- Closes the rear of a robot's base and holds its plugs. Fitters take it off to change a battery.
- Datum: u to the right of the middle, v up from the floor, seen from behind (mm).
- Cast face: u ±128 near the foot, narrowing to ±124 at the top, v 22 to 195, open over u ±110, v 42 to 178. Eight M4 threads at u 0 and ±118, v 33, 110 and 186 (none at 0, 110), up to 1 out of place.
- Outside, with 4 mm flanges:
  - power socket, body 34 × 81 at (77, 96), four M4 on 32 × 103
  - encoder socket, 23 × 72 at (9, 92), two M3 86 apart, upright
  - fieldbus socket, 27 × 21 at (-66, 124), two M4 42 apart, level
  - user socket, 25.5 round at (-60, 76), two M4 at ±(14.5, 14.5)
  - air unions M16 at (54, 166) and (91, 166); earth screw M6 at (40, 62)
- Inside: battery at (-72, 160), two M3 62 apart, level; circuit board at (0, 150), four M3 on 56 × 32.
- 1,500 a year.

The panel is a flat plate with many openings, so it is laser cut from mild steel S235 and zinc plated. No cutting tool has to be made, and a changed socket only changes the cutting file and the places where its threads are drilled.

It is 4 mm thick because the sockets screw straight into it. An M4 × 8 screw through a 4 mm flange has 4 mm left, which is nearly six turns of thread and ends flush inside. So the sockets need no nuts. Sixteen such threads, eight M4 and eight M3, are drilled and tapped after cutting.

The eight fixing holes are 6 mm for M4 screws. That lets the panel shift 1 mm any way to meet the casting's threads, and washers of 9 mm cover the holes. The rectangular windows are 1 mm larger than the sockets' bodies. The sheet measures 250 × 167 with corners of R4, and overlaps the opening on all sides.

The model, in FreeCAD:

```python
"""Connector panel."""

import FreeCAD as App
import Part
from FreeCAD import Vector

BOX_HALF = 128
PANEL_THICK = 4
PANEL_HOLE = 6
BOARD_AT = (0, 150)
BOARD_HOLES = (56, 32)


def oblong(u, v, width, height, r=2, start=-1, end=PANEL_THICK + 1):
    box = Part.makeBox(width, height, end - start, Vector(u - width / 2, v - height / 2, start))
    return box.makeFillet(r, [e for e in box.Edges if e.BoundBox.ZLength > 1])


def hole(u, v, d):
    return Part.makeCylinder(d / 2, PANEL_THICK + 2, Vector(u, v, -1))


def pair(u, v, du, dv):
    return [(u - du, v - dv), (u + du, v + dv)]


PANEL_BOLTS = [(y, z) for y in (-118, 0, 118) for z in (33, 110, 186) if y or z != 110]

POWER_SOCKET, ENCODER_SOCKET, BUS_SOCKET, USER_SOCKET, AIR_INLETS = (77, 96, 35, 82), (9, 92, 24, 73), (-66, 124, 28, 22), (-60, 76), [(54, 166), (91, 166)]
BATTERY = (-72, 160)
ROUND_SOCKET_D = 26
ROUND_SOCKET_HOLES = 14.5
POWER_BOLTS = [p for du in (-16, 16) for p in pair(*POWER_SOCKET[:2], du, 51.5)]
ENCODER_BOLTS = pair(*ENCODER_SOCKET[:2], 0, 43)
BUS_BOLTS = pair(*BUS_SOCKET[:2], 21, 0)
USER_BOLTS = pair(*USER_SOCKET, ROUND_SOCKET_HOLES, ROUND_SOCKET_HOLES)
BATTERY_BOLTS = pair(*BATTERY, 31, 0)
BOARD_BOLTS = [(BOARD_AT[0] + a * BOARD_HOLES[0] / 2, BOARD_AT[1] + b * BOARD_HOLES[1] / 2) for a in (-1, 1) for b in (-1, 1)]
AIR_HOLE = 16.5
EARTH_AT = (40, 62)
EARTH_HOLE = 6.6

plate = oblong(0, 109.5, 2 * BOX_HALF - 6, 167, 4, 0, PANEL_THICK)

windows = [oblong(*socket) for socket in (POWER_SOCKET, ENCODER_SOCKET, BUS_SOCKET)]
holes = [hole(*at, PANEL_HOLE) for at in PANEL_BOLTS]
holes += [hole(*USER_SOCKET, ROUND_SOCKET_D), hole(*EARTH_AT, EARTH_HOLE)]
holes += [hole(*at, AIR_HOLE) for at in AIR_INLETS]
threads = [hole(*at, 4) for at in POWER_BOLTS + BUS_BOLTS + USER_BOLTS]
threads += [hole(*at, 3) for at in ENCODER_BOLTS + BATTERY_BOLTS + BOARD_BOLTS]

result = plate.cut(windows + holes + threads)
Part.show(result)
```
